In a robot's forearm drive, an intermediate shaft must turn nine times slower than the motor. The motor's pinion has 14 teeth, module 1.25, 20 degrees, profile shift +0.3, on a fixed centre distance of 87.5 mm; it peaks at 29 N m. We need the wheel that it drives, 800 a year, running in oil. The wheel's seat on the shaft is 28.04 mm in diameter and 27.5 mm long from a shoulder, with an 8 mm key standing 3 mm proud. From that shoulder, the pinion's teeth reach from 2 to 26 mm and a cover wall lies at 28 mm. Another gear's face lies 2 mm behind the shoulder and overlaps the wheel's area. Its 130 mm nut, centred 147.5 mm away, reaches 16 mm past the shoulder.

Nine to one on 14 teeth means 126. The pinion's shift of +0.3 is answered with −0.3, which keeps the 87.5 mm centres. The tip circle is then 159 mm, and the wheel passes the neighbouring nut with 2.9 mm to spare.

The teeth are 20 mm wide and start 4 mm from the shoulder, on a 48 mm hub. That keeps the rim 6 mm off the gear behind it and 4 mm off the cover, and the pinion overlaps it by 2 mm at each side.

The shaft sees 9 × 29 = 261 N m. A 28 mm bore gives 0.04 mm of press, which by friction carries roughly 500 N m before the keyway's loss, so the key is a backup. Six 25 mm holes on a 98 mm circle take out nearly half a kilogram and leave 15 mm under the teeth. The wheel is 16MnCr5: turned, hobbed, case-hardened and ground.

CAD program (build123d, mm):

```python
"""Stage wheel."""

import math
from collections import namedtuple
from build123d import *

WRIST = 200
CENTRE = (0, 0)
LEAD_IN = 0.5
RING_LEAD, LIP_LEAD = (2, 30), (6, 2.5)  # lead-ins: of a bore for an O-ring, length and angle; of a shaft for a lip seal, length and rise
PLAY, SPIGOT_PLAY = 0.04, 0.12  # on the diameter: sliding fits; large spigots, and pins in pressed bushes
TIGHT = 0.02
HUB_PRESS = 0.04
PRESS = 0.05
PITCH = {3: 0.5, 4: 0.7, 5: 0.8, 6: 1, 8: 1.25, 10: 1.5, 12: 1.75, 16: 2, 20: 2.5, 24: 3}
TAP_DRILL = {3: 2.5, 4: 3.3, 5: 4.2, 6: 5, 8: 6.8, 10: 8.5, 12: 10.2, 16: 14, 20: 17.5, 24: 21}
CLEAR = {3: 3.4, 4: 4.5, 5: 5.5, 6: 6.6, 8: 9, 10: 11, 12: 13.5, 16: 17.5, 20: 22, 24: 25}
KEYS = {19: (6, 2.5), 28: (8, 3), 104: (16, 4)}  # DIN 6885: width, and height above the shaft; the hollow tube has two small keys
AXES = {"X": ((1, 0, 0), (0, 1, 0), (0, 0, 1)), "Y": ((0, 1, 0), (1, 0, 0), (0, 0, 1)), "Z": ((0, 0, 1), (1, 0, 0), (0, 1, 0))}
Holes = namedtuple("Holes", "way level points d depth kind", defaults=["drill"])  # kind: drill, tap or ream
Motor = namedtuple("Motor", "side pcd screw spigot shaft shaft_length stator brake cap")
Reducer = namedtuple("Reducer", "flange body carrier length low high case_pcd case_count case_screw out_pcd out_count out_screw bore")
Gear = namedtuple("Gear", "module teeth width shift backlash", defaults=[0, 0.08])


def polar(radius, angle, centre=(0, 0)):
    return centre[0] + radius * math.cos(math.radians(angle)), centre[1] + radius * math.sin(math.radians(angle))


def ring(pcd, count, centre=(0, 0), start=None):
    return [polar(pcd / 2, (180 / count if start is None else start) + 360 * k / count, centre) for k in range(count)]


def mouth_of(seat):
    """Length and angle of a bore's lead-in."""
    return RING_LEAD if seat.sealed else (LEAD_IN, 45)


def inset(circles, by):
    return [(u, v, r - by) for u, v, r in circles]


def stepped(steps, start=0, inside=False, edge=LEAD_IN):
    """The profile of a shaft or a bore from steps (diameter, end level), its sharp edges chamfered."""
    points, way = [], -1 if inside else 1
    for k, (d, end) in enumerate(steps):
        first, last = (not 0 <= j < len(steps) or way * (d - steps[j][0]) > 2 * edge for j in (k - 1, k + 1))
        points += [(d / 2 - way * edge, start), (d / 2, start + edge)] if first else [(d / 2, start + edge * (abs(d - steps[k - 1][0]) < edge))]
        points += [(d / 2, end - edge), (d / 2 - way * edge, end)] if last else [(d / 2, end)]
        start = end
    return points


def threaded(d, shoulder, length):
    """The profile of a threaded end, from its relief groove at the shoulder to its chamfered tip."""
    pitch, root = math.copysign(PITCH[d], length), d / 2 - 0.7 * PITCH[d]
    return [
        (root, shoulder), (root, shoulder + 2 * pitch), (d / 2, shoulder + 2 * pitch), (d / 2, shoulder + length - 0.7 * pitch),
        (root, shoulder + length)
    ]


def tip_d(gear):
    return gear.module * (gear.teeth + 2 + 2 * gear.shift)


MOTOR_L = Motor(180, 200, 12, 114.3, 28, 58, 170, 60, 45)  # axes 1 to 3
MOTOR_M = Motor(130, 145, 8, 110, 24, 74, 125, 45, 40)  # axis 4
MOTOR_S = Motor(110, 130, 8, 95, 19, 40, 110, 40, 35)  # axes 5 and 6
REDUCER_1 = Reducer(440, 370, 320, 102, 45, 75, 410, 16, 12, 290, 18, 12, 120)
PINION_1, WHEEL_1 = Gear(2, 26, 24), Gear(2, 124, 20)
PINION_4, STAGE_WHEEL = Gear(1.25, 14, 24, 0.3, 0.03), Gear(1.25, 126, 20, -0.3, 0.03)
STAGE_PINION, WHEEL_4 = Gear(2.5, 14, 40, 0.3, 0.05), Gear(2.5, 104, 36, -0.3, 0.05)
PINION_5, IDLER, WHEEL_5 = Gear(2, 30, 13), Gear(2, 95, 12), Gear(2, 60, 12)
KEY_ROOF = 0.3
TILT_BEARING = (80, 110, 16)
STAGE_BEARING = (25, 52, 15)
IDLER_BEARING = (20, 47, 14)
PINION_BEARING = (14, 22, 16)  # in the gear cover: it carries the far end of the axis 4 pinion
STAGE_FIT = 0.015
SLEEVE_SEAL = (90, 110, 12)
BUSH = (40, 44, 30)
PIVOT_BEARING = (40, 62, 22)
PIVOT_BALL = 28
STOP_D = 36
STOP_H = 56
STOP_GRIP = 55
NECK_D = 30
NECK_H = 42
NECK_FILLET = 2
ROD_LENGTH = 446
ROD_THREAD = 26
PISTON_T = 18
PISTON_D = 252
PISTON_BOSS = 14
OUTER_SPRING, INNER_SPRING = (250, 25, 4.5, 455), (184, 20, 6.1, 435)  # outside, wire, active coils, free length
SPRING_PLAY = 2
RIDGE_D, RIDGE_BORE = OUTER_SPRING[0] - 2 * OUTER_SPRING[1] - SPRING_PLAY, INNER_SPRING[0] + SPRING_PLAY
SPRING_SEAT = (140, 254, 3)  # the housing's bore centres it
GUIDE_D = 40
GUIDE_H = 22
BASE_SEAT = 132
TURNTABLE = BASE_SEAT + REDUCER_1.low
CARRIER_END = TURNTABLE - REDUCER_1.length
SLEEVE_D, SLEEVE_BORE, SLEEVE_PILOT, SLEEVE_TOP = SLEEVE_SEAL[0], 80, 96, 350  # it is centred in the reducer's carrier
CHEEK_T = 25
PIN_FLANGE = 84
MOTOR_4_PAD = -153
COVER_FLOOR = -256
WHEEL_4_BORE = 104
FORK_FLOOR = 125
IDLER_POST_D = 40
IDLER_TOP = 54
TILT_SEAT = -97
OUTPUT_6 = 174
TRUNNION_BORE = 40
FLANGE_D = 200
FLANGE_BORE = 100
FLANGE_T = WRIST - OUTPUT_6
SPACER_D, SPACER_L, SPACER_SPIGOT = 188, 62, 6
HOLDER_H = 150
HOLDER_D = 72
SHANK_L = 50
SHANK_D = 30
SHANK_TAIL = 20
SHANK_BORE = 7
TIP_D = 16
CAP_TAPER = [(6 + TIGHT / 2 - run / 20, SHANK_L + run) for run in (-2, 8)]  # ISO 5821: 12 across, 1 in 10
INSULATION = 3
ARM_BUSH_D = 18
ARM_BUSH_REACH = 7
HEAVY_WASHER = (13, 30, 6)
YOKE_T = 20


def through(thickness, points, d, kind="tap"):
    return Holes("+Z", thickness, points, d, thickness + 4, kind)


TRUNNION_L = FORK_FLOOR + 9 + TILT_SEAT
WHEEL_1_BORE = 110
STAGE_WHEEL_HOLES = [through(STAGE_WHEEL.width + 4, ring(98, 6), 25, "drill")]
PINION_4_SHANK = 14
PINION_4_ROOT = MOTOR_M.shaft_length - 30
PINION_4_TEETH = 33
PINION_4_PRESS = 0.03  # it goes chilled into the warmed shaft; the fit carries 160 Nm, and the cross pin only backs it up
PINION_4_JOURNAL, PINION_4_END = PINION_BEARING[0] - 0.03, MOTOR_4_PAD - PINION_4_ROOT - COVER_FLOOR + PINION_BEARING[2]
STAGE_TEETH = 17
STAGE_SEAT = 28
STAGE_JOURNALS = [STAGE_BEARING[0] + STAGE_FIT, STAGE_SEAT + HUB_PRESS, STAGE_BEARING[0] - TIGHT / 2]  # the cover's bearing slides on
RUNNING, PIVOT_PIN, SLEEVE_L = BUSH[0] - 2 * PLAY, PIVOT_BEARING[0] - PLAY / 2, SLEEVE_TOP - CARRIER_END
TURNED = {
    "guide sleeve": (stepped([(GUIDE_D - SPIGOT_PLAY, GUIDE_H - 1)]), stepped([(25, GUIDE_H - 1)], inside=True)),
    "cable sleeve": (
        stepped([(138, 0), (SLEEVE_PILOT - PLAY, 10), (SLEEVE_D, SLEEVE_L)], -6)[:-2]
        + [(SLEEVE_D / 2, SLEEVE_L - LIP_LEAD[0]), (SLEEVE_D / 2 - LIP_LEAD[1], SLEEVE_L)],
        stepped([(SLEEVE_BORE, SLEEVE_L)], -6, True, 1)
    ),
    "stop pin": (stepped([(STOP_D + PRESS, STOP_H)], -STOP_GRIP, edge=1.5), None),
    "elbow stop pin": (
        [
            *stepped([(STOP_D + PRESS, 0)], -STOP_GRIP, edge=1.5)[:2], *stepped([(STOP_D + PRESS, 0)], -STOP_GRIP)[2:],
            (NECK_D / 2, 0, NECK_FILLET), *stepped([(NECK_D, NECK_H)], edge=1.5)[2:]
        ],
        None
    ),
    "trunnion pin": (stepped([(PIVOT_PIN, 0), (PIN_FLANGE, 10)], -CHEEK_T - PIVOT_BALL - 1, edge=1), None),
    "crank pin": (stepped([(PIVOT_PIN, 0), (PIN_FLANGE, 10)], -107, edge=1), None),
    "insulating bush": (
        stepped([(ARM_BUSH_D - PLAY, 0), (HEAVY_WASHER[1], INSULATION)], -YOKE_T - INSULATION - ARM_BUSH_REACH),
        [(6.25, -YOKE_T - INSULATION - ARM_BUSH_REACH), (6.25, INSULATION)]
    ),
    "piston rod": ([*stepped([(RUNNING, ROD_LENGTH)], edge=1.5), *threaded(24, ROD_LENGTH, ROD_THREAD)], None),
    "piston": (
        stepped([(PISTON_D, 0), (RIDGE_D, PISTON_BOSS)], -PISTON_T, edge=1),
        stepped([(CLEAR[20], 0), (BUSH[0], PISTON_BOSS)], -PISTON_T, True)
    ),
    "spring seat": (
        stepped([SPRING_SEAT[1:], (RIDGE_D, SPRING_SEAT[2] + PISTON_BOSS)], edge=1),
        stepped([SPRING_SEAT[::2], (RIDGE_BORE, SPRING_SEAT[2] + PISTON_BOSS)], inside=True, edge=1)
    ),
    "idler post": (
        stepped([(24 - PLAY, 0), (IDLER_POST_D, 24), (27, 26), (IDLER_BEARING[0] - TIGHT / 2, IDLER_TOP - 0.5)], -4.5),
        [(CLEAR[8] / 2, -4.5), (CLEAR[8] / 2, IDLER_TOP - 0.5)]
    ),
    "wrist trunnion": (
        stepped([(TILT_BEARING[0] - PLAY, 12), (TILT_BEARING[0] + TIGHT, TRUNNION_L - 6), (88, TRUNNION_L)]),
        stepped([(TRUNNION_BORE, TRUNNION_L)], inside=True, edge=1.5)
    ),
    "tool flange": (stepped([(FLANGE_D, 0)], -FLANGE_T - 4, edge=1.5), None),
    "gun spacer": (
        stepped([(FLANGE_BORE - PLAY, 0), (SPACER_D, SPACER_L), (FLANGE_BORE - PLAY, SPACER_L + SPACER_SPIGOT)], -SPACER_SPIGOT),
        stepped([(84, SPACER_L + SPACER_SPIGOT)], -SPACER_SPIGOT, True)
    ),
    "electrode holder": ([(19, -HOLDER_H), (20, 1 - HOLDER_H), (HOLDER_D / 2, -66), (HOLDER_D / 2, -1), (HOLDER_D / 2 - 1, 0)], None),
    "electrode shank": (
        [*threaded(16, 0, -SHANK_TAIL)[::-1], *stepped([(SHANK_D, SHANK_L - 12), (TIP_D, SHANK_L - 2)]), *CAP_TAPER],
        [(SHANK_BORE / 2, -SHANK_TAIL), (SHANK_BORE / 2, CAP_TAPER[1][1])]
    ),
    "axis 1 pinion": (
        stepped([(44, 27), (tip_d(PINION_1), 27 + PINION_1.width)]), stepped([(MOTOR_L.shaft + 0.02, 27 + PINION_1.width)], inside=True)
    ),
    "axis 1 wheel": (stepped([(tip_d(WHEEL_1), WHEEL_1.width)]), stepped([(WHEEL_1_BORE, WHEEL_1.width)], inside=True)),
    "axis 4 pinion": (
        stepped([
            (PINION_4_SHANK + PINION_4_PRESS, PINION_4_TEETH), (tip_d(PINION_4), PINION_4_TEETH + PINION_4.width),
            (PINION_4_JOURNAL, PINION_4_END)
        ]),
        None
    ),
    "stage wheel": (stepped([(48, 4), (tip_d(STAGE_WHEEL), 4 + STAGE_WHEEL.width)]), stepped([(STAGE_SEAT, 4 + STAGE_WHEEL.width)], inside=True)),
    "stage shaft": (
        stepped([
            (STAGE_JOURNALS[0], 15), (30, STAGE_TEETH), (tip_d(STAGE_PINION), STAGE_TEETH + STAGE_PINION.width), (STAGE_JOURNALS[1], 84.5),
            (STAGE_JOURNALS[2], 99.5)
        ]),
        None
    ),
    "axis 4 wheel": (stepped([(132, 4), (tip_d(WHEEL_4), 4 + WHEEL_4.width)]), stepped([(WHEEL_4_BORE, 4 + WHEEL_4.width)], inside=True)),

    "axis 5 pinion": (
        stepped([(36, 41), (tip_d(PINION_5), 41 + PINION_5.width)]), stepped([(MOTOR_S.shaft + 0.02, 41 + PINION_5.width)], inside=True)
    ),
    "idler gear": (
        stepped([(62, 16), (tip_d(IDLER), 16 + IDLER.width)], -3),
        stepped([(42, 0), (IDLER_BEARING[1] - TIGHT, 16 + IDLER.width)], -3, True)
    ),
    "axis 5 wheel": (stepped([(tip_d(WHEEL_5), WHEEL_5.width)]), stepped([(MOTOR_S.shaft + 0.02, WHEEL_5.width)], inside=True)),
}
TOOTHED = {  # the teeth, where they start, and the keyed shaft
    "axis 1 pinion": (PINION_1, 27, MOTOR_L.shaft), "axis 1 wheel": (WHEEL_1, 0, None), "axis 4 pinion": (PINION_4, PINION_4_TEETH, None),
    "stage wheel": (STAGE_WHEEL, 4, STAGE_SEAT), "stage shaft": (STAGE_PINION, STAGE_TEETH, None), "axis 4 wheel": (WHEEL_4, 4, WHEEL_4_BORE),
    "axis 5 pinion": (PINION_5, 41, MOTOR_S.shaft), "idler gear": (IDLER, 16, None), "axis 5 wheel": (WHEEL_5, 0, MOTOR_S.shaft),
}


def spot(way, level=0, at=CENTRE, turn=0):
    """The plane at a point of a face; its x lies at the angle turn."""
    w, u, v = map(Vector, AXES[way[1]])
    c, s = polar(1, turn)
    return Plane(w * level + u * at[0] + v * at[1], x_dir=u * c + v * s, z_dir=w if way[0] == "+" else -w)


def across(axis, level=0):
    """The sketch plane square to an axis."""
    return spot("-Y" if axis == "Y" else "+" + axis, level)


def hull(circles):
    """The face that a band round the circles encloses."""
    with BuildSketch() as sketch:
        if len(circles) == 1:
            with Locations(circles[0][:2]):
                Circle(circles[0][2])
        else:
            pairs = list(zip(circles, circles[1:] + circles[:1]))
            normals = [math.degrees(math.atan2(b[1] - a[1], b[0] - a[0]) - math.acos((a[2] - b[2]) / math.dist(a[:2], b[:2]))) for a, b in pairs]
            with BuildLine():
                for (a, b), here, onward in zip(pairs, normals, normals[1:] + normals[:1]):
                    Line(polar(a[2], here, a), polar(b[2], here, b))
                    CenterArc(b[:2], b[2], here, (onward - here) % 360)
            make_face()
    return sketch.face()


def figure(corners):
    """A face from corners (u, v), or (u, v, radius) where they are rounded."""
    area = sum(a[0] * b[1] - a[1] * b[0] for a, b in zip(corners, corners[1:] + corners[:1]))
    with BuildSketch() as sketch:
        Polygon(*[c[:2] for c in (corners if area > 0 else corners[::-1])], align=None)
        for u, v, r in (c for c in corners if len(c) == 3):
            fillet(sketch.vertices().sort_by_distance((u, v, 0))[0], r)
    return sketch.face()


def prism(outline, axis, low, high):
    """A face, or a hull of circles, extruded along an axis."""
    face = hull(outline) if isinstance(outline, list) else outline
    with BuildPart() as part:
        extrude(across(axis, low) * face, high - low, dir=AXES[axis][0])
    return part.part


def turned(profile, axis="Z", at=CENTRE):
    """A profile of (radius, level) revolved about an axis."""
    w, u, _ = map(Vector, AXES[axis])
    origin = spot("+" + axis, 0, at).origin
    with BuildPart() as part:
        revolve(Plane(origin, x_dir=u, z_dir=u.cross(w)) * figure(profile), Axis(origin, w))
    return part.part


def pilot(holes):
    """Diameter and full depth of the drill that opens these holes."""
    if holes.kind == "tap":
        return TAP_DRILL[holes.d], holes.depth + 2 * PITCH[holes.d]
    return (holes.d - 0.2, holes.depth + 0.5) if holes.kind == "ream" else (holes.d, holes.depth)


def drill(*patterns):
    """Takes patterns of holes out of the part being built."""
    cutters = []
    for holes in patterns:
        d, depth = pilot(holes)
        floor = {"tap": [(holes.d / 2, -holes.depth), (d / 2, -holes.depth)], "ream": [(holes.d / 2, -depth)], "drill": []}[holes.kind]
        cutter = turned([(0, 0), (holes.d / 2, 0), *floor, (d / 2, -depth), (0, -depth - 0.3 * d)])
        cutters += [spot(holes.way, holes.level, point).location * cutter for point in holes.points]
    add(cutters, mode=Mode.SUBTRACT)


def mill(*seats):
    """Takes milled faces and bores out of the part being built; a bore that fits has a lead-in."""
    for seat in seats:
        cutters, sign = [], 1 if seat.way[0] == "+" else -1
        for circles in seat.outlines:
            r, top = circles[0][2], seat.height
            if len(circles) == 1:
                inner = r - seat.band if seat.band else 0
                lead, angle = mouth_of(seat)
                mouth = [(r, top - lead), (r + lead * math.tan(math.radians(angle)), top)] if seat.fit else [(r, top)]
                cutters.append(spot(seat.way, seat.level, circles[0]).location * turned([(inner, 0), (r, 0), *mouth, (inner, top)]))
            else:
                face = hull(circles) - hull(inset(circles, seat.band)) if seat.band else hull(circles)
                cutters.append(prism(face, seat.way[1], *sorted((seat.level, seat.level + sign * top))))
        add(cutters, mode=Mode.SUBTRACT)


def lathe_piece(name, holes=(), seats=None, axis="Z"):
    outer, inner = TURNED[name]
    with BuildPart() as part:
        add(turned(outer + (inner or [(0, outer[0][1]), (0, outer[-1][1])])[::-1], axis))
        if seats:
            mill(*seats.values())
        if holes:
            drill(*holes)
    return part.part


def toothed(gear):
    """The outline of involute teeth of 20 degrees, with a tooth on +x."""
    pressure, pitch = math.radians(20), gear.module * gear.teeth / 2
    base, root, tip = pitch * math.cos(pressure), pitch + gear.module * (gear.shift - 1.25), tip_d(gear) / 2 + 0.1
    thick = gear.module * (math.pi / 2 + 2 * gear.shift * math.tan(pressure)) - gear.backlash

    def flank(r, tooth, side):
        roll = math.acos(min(base / r, 1))
        return polar(r, 360 * tooth / gear.teeth + side * math.degrees(thick / (2 * pitch) + math.tan(pressure) - pressure - math.tan(roll) + roll))

    foot, edges = max(base, root), []
    shares = ((0, 0.04, 0.15), (0.15, 0.3, 0.5), (0.5, 0.75, 1)) if gear.teeth < 20 else ((0, 0.5, 1),)  # a small pinion's flank takes three arcs
    for k in range(gear.teeth):
        edges += [Edge.make_line(flank(tip, k, -1), flank(tip, k, 1)), Edge.make_line(flank(root, k, 1), flank(root, k + 1, -1))]
        for side in (1, -1):
            edges += [Edge.make_three_point_arc(*(flank(foot + share * (tip - foot), k, side) for share in arc)) for arc in shares]
            if foot > root:
                edges.append(Edge.make_line(flank(root, k, side), flank(foot, k, side)))
    return Wire(edges)


name = "stage wheel"
holes = STAGE_WHEEL_HOLES
seats = None
keys = 1

gear, start, keyed = TOOTHED[name]
gaps = Face(Wire.make_circle(tip_d(gear)), [toothed(gear)])
with BuildPart() as part:
    add(lathe_piece(name, holes, seats))
    if keyed:
        width, height = KEYS[keyed]
        with PolarLocations(0, keys):
            Box(keyed / 2 + height + KEY_ROOF, width, 200, align=(Align.MIN, Align.CENTER, Align.CENTER), mode=Mode.SUBTRACT)
    extrude(Pos(0, 0, start) * gaps, gear.width, dir=(0, 0, 1), mode=Mode.SUBTRACT)

result = part.part
```
